Tubular drive shaft for a robot's wrist, running at 5,733 rpm with about 4 N m at peak. Datum: belt end; distances in mm.

- 0 to 19.5: belt pulley, bore 25, keyed (key 3 × 3 × 12).
- Ball bearings of bore 25 at 20 to 27, 381 to 388 and 749 to 756. The last one locates the shaft.
- From 757: a mitre gear, bore 25, pressed on and keyed alike. It pushes the shaft toward the belt end, through a shim onto the last bearing. The shaft must end by 780.
- From 28 to 331 it turns inside another shaft of bore 27.
- A 10 mm shaft runs inside it, in bearings 19 × 5 at both ends. A bush of 16.8 mm at 350 to 374 must be centred and held from outside, at 362.
- A 17 mm oil seal sits inside, near the gear.
- 1,500 a year.

Whirl matters more than torque. A 25 × 17 steel tube on the two end bearings alone would whirl near 6,900 rpm, too close to 5,733 once the inner shaft adds its mass. With the middle bearing the longest span is 368 mm and the limit passes 20,000.

The outside is 25 mm throughout, so drawn C45 tube can be ground all along. That leaves 1 mm of air inside the outer shaft. The 17 mm bore takes bush and seal. It cannot stay as drawn: a drawn bore strays by 0.1 mm or more, and the seal needs 17 H8 (17.000 to 17.027). So the tube is drawn with a bore about 0.3 mm smaller and honed right through. Only the ends are bored, to 18.99 × 5, for the inner bearings. At the gear end this makes a step at 771, and a square one would shave the seal as it is pressed in. So the mouth of the 17 mm bore there has a lead-in 0.7 mm long at 20 degrees to the axis. It opens to 17.5 mm, while the seal's rubber measures up to 17.3, and it ends at 770.3, just short of the seal at 767 to 770. The inner bearing keeps a shoulder 0.7 mm high.

The length is 776 mm. Keyseats 3 mm wide and 1.8 mm deep serve pulley and gear. A groove 0.4 mm deep, just behind the last bearing, takes a snap ring that fixes the shaft lengthwise. Three M4 threads through the 4 mm wall at 362 let set screws centre the bush.

The part in OpenSCAD (millimetres):

```openscad
// A5 shaft.

$fn = 96;
eps = 0.01;

LEAD = 0.5;
KEY_W = 3;  // keys DIN 6885 A 3x3x12, tight (P9) in shaft and hub
KEY_L = 12;
KEY_SUNK = 1.8;
PRESS = 0.01;
FOREARM = 860;
PULLEY5_X = 58;
SHAFT5 = [PULLEY5_X, FOREARM - 26];  // from, to
SHAFT5_L = SHAFT5[1] - SHAFT5[0];
END5 = 25;
SHAFT5_BORE = 17;
SEAL_LEAD = [17.51, 0.7];  // mouth and length of the cone, 20 degrees to the axis, that leads the oil seal into the bore
BEARING5 = [END5, 37, 7];
BEARING6 = [10, 19, 5];
NECK_Z = 8 + 38;  // from the wrist centre back to the bearing that locates the A5 shaft
SHAFT5_GROOVE = [24.2, FOREARM - NECK_Z - BEARING5[2] - SHAFT5[0], 1.3];  // snap ring behind that bearing: diameter, front flank, width
BUSH_X = 420;
BUSH_TAP = [4, 4.5];  // diameter, depth
SHAFT5_KEYS = [12.5, SHAFT5_L - 11.5];

// The turned shaft, with its bore, bearing seats and snap ring groove.
module turned() {
    r = END5 / 2;
    bore = SHAFT5_BORE / 2;
    seat = (BEARING6[1] - PRESS) / 2;
    groove = SHAFT5_GROOVE[0] / 2;
    z = SHAFT5_GROOVE[1];
    width = SHAFT5_GROOVE[2];
    mouth = SEAL_LEAD[0] / 2;
    lead = SEAL_LEAD[1];
    step = SHAFT5_L - BEARING6[2];

    rotate_extrude()
        polygon([
            // outside, upward
            [r - LEAD, 0], [r, LEAD],
            [r, z - width], [groove, z - width], [groove, z], [r, z],
            [r, SHAFT5_L - LEAD], [r - LEAD, SHAFT5_L],
            // inside, downward
            [seat + LEAD, SHAFT5_L], [seat, SHAFT5_L - LEAD], [seat, step],
            [mouth, step], [bore, step - lead],
            [bore, BEARING6[2]], [seat, BEARING6[2]],
            [seat, LEAD], [seat + LEAD, 0]
        ]);
}

// A closed DIN 6885 keyseat on the +x side of a shaft, with its middle at z.
module keyseat(shaft, key, z) {
    half = (KEY_L - key) / 2;
    translate([shaft / 2 - KEY_SUNK, 0, z])
        rotate([0, 90, 0])
            hull()
                for (x = [-half, half])
                    translate([x, 0, 0])
                        cylinder(d = key, h = KEY_SUNK + eps);
}

module bush_taps() {
    for (a = [0, 120, 240])
        rotate([0, 0, a])
            translate([END5 / 2 - BUSH_TAP[1], 0, BUSH_X - SHAFT5[0]])
                rotate([0, 90, 0])
                    cylinder(d = BUSH_TAP[0], h = BUSH_TAP[1] + eps);
}

difference() {
    turned();
    for (z = SHAFT5_KEYS)
        keyseat(END5, KEY_W, z);
    bush_taps();
}
```
